Needed: a seal between two plates in the floor of a vacuum gripper, so that air cannot creep from one suction cell to the next.

- Both plates measure 440 x 320 mm. Spacers hold them 2 mm apart.
- 221 cells in nine rows 32 mm apart, alternately 25 and 24 at 16.5 mm pitch, centred on the plates.
- In each cell a 6 mm ball moves up and down and can reach 3.5 mm sideways from the cell's axis. It must never touch the seal.
- Spacers of 10 mm stand at 17 places and of 6 mm at 21, from the common hole plan.
- Sleeves of 17.9 mm pass at (±140, ±80), and 4 mm dowels at (-66, 48) and (165, 48).
- Vacuum of 30 kPa lifts the upper plate away from the lower one between its screws, by up to 0.5 mm.
- The floor is opened for cleaning and closed again. 100 a year.

The upper plate moves under vacuum, so the seal must follow it with little force. Very soft closed-cell EPDM sponge does that, and no air passes through its body. The sheet is 3 mm thick and is squeezed by a third in the 2 mm gap, which leaves it travel to recover.

It is laser cut, so the many holes need no tool. The cell holes are 9 mm: 1 mm clear of the ball at its farthest, with 7.5 mm of sponge left between neighbours in a row. The spacer holes are 0.5 mm larger than the spacers, so no sponge is trapped under them. Sleeve holes are 18.5 mm. One dowel has a 4.2 mm hole and the other a short slot. The sheet is laid in loose and can be replaced when the floor is open.

The model, in CadQuery:

```python
"""Valve sheet."""

import cadquery as cq

LENGTH, WIDTH = 440, 320
CELL_PITCH, ROW_PITCH = 16.5, 32
ROWS, ROW_CELLS = 9, 25
VALVE_SHEET_T, VALVE_SHEET_HOLE = 3, 9  # before it is squeezed; its holes stand well clear of the balls
PIN_HOLE, PIN_SLOT = 4.2, 5.2  # a round hole and a slot for the two dowels
PLATE_R = 4  # corners of the sheet and of both plates
FLOOR_SPACER, SEAT_SPACER, SPACER_PLAY = (10, 5.3), (6, 3.2), 0.5  # rings that stop the squeeze of the valve sheet
LEDGE = 6  # the wall of the gripper's frame laps the plates' rim by this
BLOCK_X = 110
POST_INSET = 6  # from that wall's inner face to the middle of the spacers along the edge
STUD_X, STUD_Y = 140, 80
SLEEVE_HOLE = 18.5
INNER_X, INNER_Y = LENGTH / 2 - LEDGE, WIDTH / 2 - LEDGE
QUADRANTS = [(1, 1), (-1, 1), (-1, -1), (1, -1)]
CELL_ROWS = [((row - (ROWS - 1) / 2) * ROW_PITCH, ROW_CELLS - row % 2) for row in range(ROWS)]
CELLS = [((k - (count - 1) / 2) * CELL_PITCH, y) for y, count in CELL_ROWS for k in range(count)]
STUDS = [(sx * STUD_X, sy * STUD_Y) for sx, sy in QUADRANTS]
BLOCKS = [(s * BLOCK_X, s * (INNER_Y - POST_INSET)) for s in (1, -1)]
POSTS = [
    (1.5 * CELL_PITCH, -ROW_PITCH / 2),
    *[(s * (INNER_X - POST_INSET), s * ROW_PITCH / 2) for s in (1, -1)],
    *[(-s * 1.5 * CELL_PITCH, s * (INNER_Y - POST_INSET)) for s in (1, -1)],
    *[(sx * (INNER_X - POST_INSET), sy * (INNER_Y - POST_INSET)) for sx, sy in QUADRANTS],
]


def between_rows(*places):
    return [(i * CELL_PITCH, j * ROW_PITCH) for i, j in places]


INNER_POSTS = between_rows((3.5, 3.5), (-2, 2.5), (5, -2.5), (-3.5, -2.5), (-6.5, -0.5), (10.5, 0.5))  # 10 mm spacers under posts that keep the floor within 1 mm at 50 kPa
LID_SCREWS = POSTS + BLOCKS
FLOOR_SCREWS = LID_SCREWS + INNER_POSTS
SEAT_SCREWS = between_rows(
    (3.5, 0.5), (-10.5, 0.5), (-6.5, 0.5), (-3.5, 0.5), (9, 0.5), (-1, 1.5), (-5, 2.5), (3.5, 2.5),
    (-6.5, 3.5), (-4.5, 3.5), (1.5, 3.5), (5, 3.5), (7.5, 3.5),
    (-11, -0.5), (-2, -0.5), (9, -0.5), (4.5, -1.5), (10.5, -1.5), (-2, -2.5), (-6.5, -3.5), (1.5, -3.5),
)
PINS = between_rows((-4, 1.5), (10, 1.5))


def perforated(corner, *patterns):
    """The whole face, less round holes: each pattern is (diameter, places)."""
    face = cq.Sketch().rect(LENGTH, WIDTH).vertices().fillet(corner).reset()
    for diameter, places in patterns:
        face = face.push(places).circle(diameter / 2, mode="s").reset()
    return face


VALVE_SHEET_HOLES = VALVE_SHEET_HOLE, FLOOR_SPACER[0] + SPACER_PLAY, SEAT_SPACER[0] + SPACER_PLAY


def floor_face(cell_hole, floor_screw_hole, seat_screw_hole):
    return (
        perforated(PLATE_R, (cell_hole, CELLS), (SLEEVE_HOLE, STUDS), (floor_screw_hole, FLOOR_SCREWS), (seat_screw_hole, SEAT_SCREWS), (PIN_HOLE, PINS[:1]))
        .push(PINS[1:])
        .slot(PIN_SLOT - PIN_HOLE, PIN_HOLE, mode="s")
        .reset()
    )


result = cq.Workplane("XY").placeSketch(floor_face(*VALVE_SHEET_HOLES)).extrude(VALVE_SHEET_T)
```
